We need a seal under the base of a paint-spraying robot. The base's underside has a round recess of Ø356 with an opening of Ø326 in it. A flat steel plate, 2 mm thick and Ø354, closes that opening. Twelve M5 screws on a Ø340 circle hold it. At each screw a washer, 10 mm outside and 1 mm thick, lies between casting and plate and takes the screw's force, so the gap is always 1 mm.

The inside is kept 2 mbar above the booth's air, and the joint must reach IP65. Paint thinner may run under the base. The plate is thin and must not bow between screws. The washers should stay put while the plate is offered up from below. Quantity: 200 a year.

The screws stand 340 × π / 12 = 89 mm apart and the plate is only 2 mm thick, so a hard gasket would bow it. I use soft closed-cell polyethylene foam. Thinner does not dissolve it, but xylene or toluene in the thinner swells and softens it. Only the ring's outer edge, 1 mm high, is open to what runs under the base. It is out of sight while the robot is bolted down, so the ring must be looked at whenever the robot is lifted, and also if the 2 mbar can no longer be held; a swollen ring must be renewed. The foam is 1.5 mm thick and is squeezed to the washers' 1 mm, a third of its height.

The ring is Ø354 outside, like the plate, and Ø326 inside, like the opening. That covers the full 14 mm by which plate and casting overlap. The twelve holes are Ø9, smaller than the washers. Holes of the washers' nominal size, Ø10, would not grip them all: ISO 7089 allows washers down to Ø9.64, which would lie loose by 0.36 mm. At Ø9 the foam is stretched over every washer by at least 0.64 mm and holds it during assembly. A 2.5 mm strip of foam remains on each side of every hole, and the inner one keeps the seal unbroken past the screw.

The ring is cut flat by laser from sheet. At 200 a year that needs no cutting die.

CAD program (build123d, mm):

```python
"""Floor gasket."""

import math
from dataclasses import dataclass
from build123d import *

LEAD = 0.6  # lead-in chamfer
FOAM_T, SPACER = 1.5, (5.3, 10, 1)  # thin covers lie on closed-cell foam, and bear on an ISO 7089 washer that sits in it at each screw
SPACER_GRIP = 1  # the foam's holes are so much smaller than the washers, which may be 0.36 under their nominal size
METRIC = {3: (0.5, 5.5, 2.5, 3.4), 4: (0.7, 7, 3, 4.5), 5: (0.8, 8.5, 4, 5.5), 6: (1, 10, 5, 6.6),
          8: (1.25, 13, 6, 9), 10: (1.5, 16, 8, 11), 12: (1.75, 18, 10, 13.5)}
FLOOR_D = 356
FLOOR_OPEN_D = 326
FLOOR_SUNK = 6.5
X, Y, Z = Vector(1, 0, 0), Vector(0, 1, 0), Vector(0, 0, 1)
CENTRE = [(0, 0)]


def facing(way, x=0, y=0, z=0):
    """A frame at x, y, z whose z axis points that way."""
    return Location(Plane((x, y, z), Y if way.X else X, way))


def lift(z):
    return Pos(0, 0, z)


def xyz(vector):
    return [round(v, 4) + 0 for v in vector]


def polar(r, angle, centre=(0, 0)):
    return centre[0] + r * math.cos(math.radians(angle)), centre[1] + r * math.sin(math.radians(angle))


def ring(pcd, count, first=None):
    """A bolt circle; by default it straddles the x axis."""
    return [polar(pcd / 2, (180 / count if first is None else first) + 360 * k / count) for k in range(count)]


FLOOR_SEAT = facing(-Z, z=FLOOR_SUNK)


@dataclass(frozen=True)
class Holes:
    """Like holes at spots of a frame, going down its z axis. kind: drill, tap, ream, spot (a flat seat for a screw's head) or seat (a milled bore)."""
    kind: str
    at: Location
    spots: list
    d: float
    depth: float
    through: bool = False
    above: float = 0  # metal that is cleared over the face
    fine: float = 0  # pitch of a fine thread
    pilot: float = 0  # depth of a tap drill that goes on as a passage

    @property
    def pitch(self):
        return self.fine or METRIC[self.d][0]

    @property
    def pilot_depth(self):
        """Of a blind thread's tap drill."""
        return self.pilot or self.depth + 3 * self.pitch

    def places(self, height=0):
        return [self.at * Pos(x, y, height) for x, y in self.spots]

    def clearance(self, thickness):
        """The holes that these screws pass in a piece that lies on z = 0."""
        return Holes("drill", lift(thickness), self.spots, METRIC[self.d][3], thickness, True)

    def seats(self, z, d, above):
        """The seats of these screws' heads at z, in a piece that lies on z = 0."""
        return Holes("spot", lift(z + above), self.spots, d, above)

    def threads(self):
        return [{"male": False, "d": self.d, "pitch": self.pitch, "from": xyz(p.position), "to": xyz((p * lift(-self.depth)).position)} for p in self.places()]


FLOOR_TAPS = Holes("tap", FLOOR_SEAT, ring(FLOOR_D - 16, 12), 5, 8.5)


def turned(profile):
    """A solid of revolution about z from (r, z) corners. A third number breaks that corner."""
    with BuildPart() as body:
        with BuildSketch(Plane.XZ):
            Polygon(*broken(profile), align=None)
        revolve(axis=Axis.Z)
    return body.part


def broken(profile):
    corners = []
    for k, (r, z, *edge) in enumerate(profile):
        for other in (profile[k - 1], profile[(k + 1) % len(profile)]) if edge else ():
            share = edge[0] / math.dist((r, z), other[:2])
            corners.append((r + (other[0] - r) * share, z + (other[1] - z) * share))
        corners += [] if edge else [(r, z)]
    return corners


def hole_profile(h):
    r, top, bottom = h.d / 2, h.above + 0.5, -h.depth - (0.5 if h.through else 0)
    if h.kind == "seat":
        return [(0, top), (r + LEAD, top), (r + LEAD, 0), (r, -LEAD), (r, bottom), (0, bottom)]
    if h.kind == "tap" and not h.through:
        core = r - h.pitch / 2
        return [(0, top), (r, top), (r, bottom), (core, bottom), (core, -h.pilot_depth), (0, -h.pilot_depth)]
    if h.kind == "ream" and not h.through:
        return [(0, top), (r, top), (r, bottom), (r - 0.1, bottom), (r - 0.1, bottom - 1), (0, bottom - 1)]
    return [(0, top), (r, top), (r, bottom), (0, bottom)]


def cut_holes(*sets):
    for h in sets:
        cutter = turned(hole_profile(h))
        with Locations(*h.places()):
            add(cutter, mode=Mode.SUBTRACT)


def disc(r, spots=CENTRE):
    with BuildSketch() as outline:
        with Locations(*spots):
            Circle(r)
    return outline.sketch


def flat_piece(outline, thickness, holes=(), openings=()):
    with BuildPart() as plate:
        extrude(outline, thickness, dir=Z)
        for opening in openings:
            extrude(opening, thickness, dir=Z, mode=Mode.SUBTRACT)
        cut_holes(*holes)
    return plate.part


outline = disc(FLOOR_D / 2 - 1)
opening = disc(FLOOR_OPEN_D / 2)
taps = FLOOR_TAPS

result = flat_piece(outline, FOAM_T, openings=[opening, disc((SPACER[1] - SPACER_GRIP) / 2, taps.spots)])
```
